The centre of a survey drone is a pair of flat 2 mm plates, and this part holds them 44 mm apart at twelve places, 3,000 a year in all. At each end an M3 screw comes in through the plate and reaches 6 mm past its inner face; tightening the screws is the load to design for, at about 1.5 kN. The parts stand in pairs 20 mm apart with a 13.2 mm wide run of leads between them, and some pass through a 6.6 mm hole in a 3 mm plate that lies on the lower one.

The job is a spacer with a thread at each end, so it is turned from 6061-T6 bar and tapped, with no second shape to make. Its length is the 44 mm between the plates.

I take 6 mm for the diameter. It passes the 6.6 mm hole with 0.3 mm all round, and leaves 14 mm between the posts of a pair for 13.2 mm of leads. Round the M3 thread there remain 21 mm² of metal, so 1.5 kN of screw tension gives about 71 MPa, well inside what the alloy carries.

Each thread is 7 mm deep for the 6 mm that the screw enters, and its drilled hole goes 1.5 mm further to give the tap room. The middle stays solid. Both ends are alike, so the post can't be fitted upside down, and a 0.3 mm chamfer takes off the burr that would keep it from standing flat.

The part in CadQuery (millimetres):

```python
"""Plate post."""

from math import radians, tan
import cadquery as cq

PITCH = {3: 0.5}
GAP = 44
POST_D = 6
POINT = tan(radians(31))


def turn(half_section):
    """Revolves (radius, place along the axis) points."""
    return cq.Workplane("XZ").polyline(half_section).close().revolve(360, (0, 0), (0, 1))


def tapped_end(d, depth):
    core = d - PITCH[d]
    drilled = depth + 3 * PITCH[d]
    return turn([
        (0, 0),
        (d / 2, 0),
        (d / 2, depth),
        (core / 2, depth),
        (core / 2, drilled),
        (0, drilled + core / 2 * POINT),
    ])


def chamfered_bar(d, length):
    return cq.Workplane("XY").circle(d / 2).extrude(length).faces("<Z or >Z").edges().chamfer(0.3)


bore = tapped_end(3, 7)

post = (
    chamfered_bar(POST_D, GAP)
    .cut(bore)
    .cut(bore.mirror("XY", (0, 0, GAP / 2)))
)

result = post
```
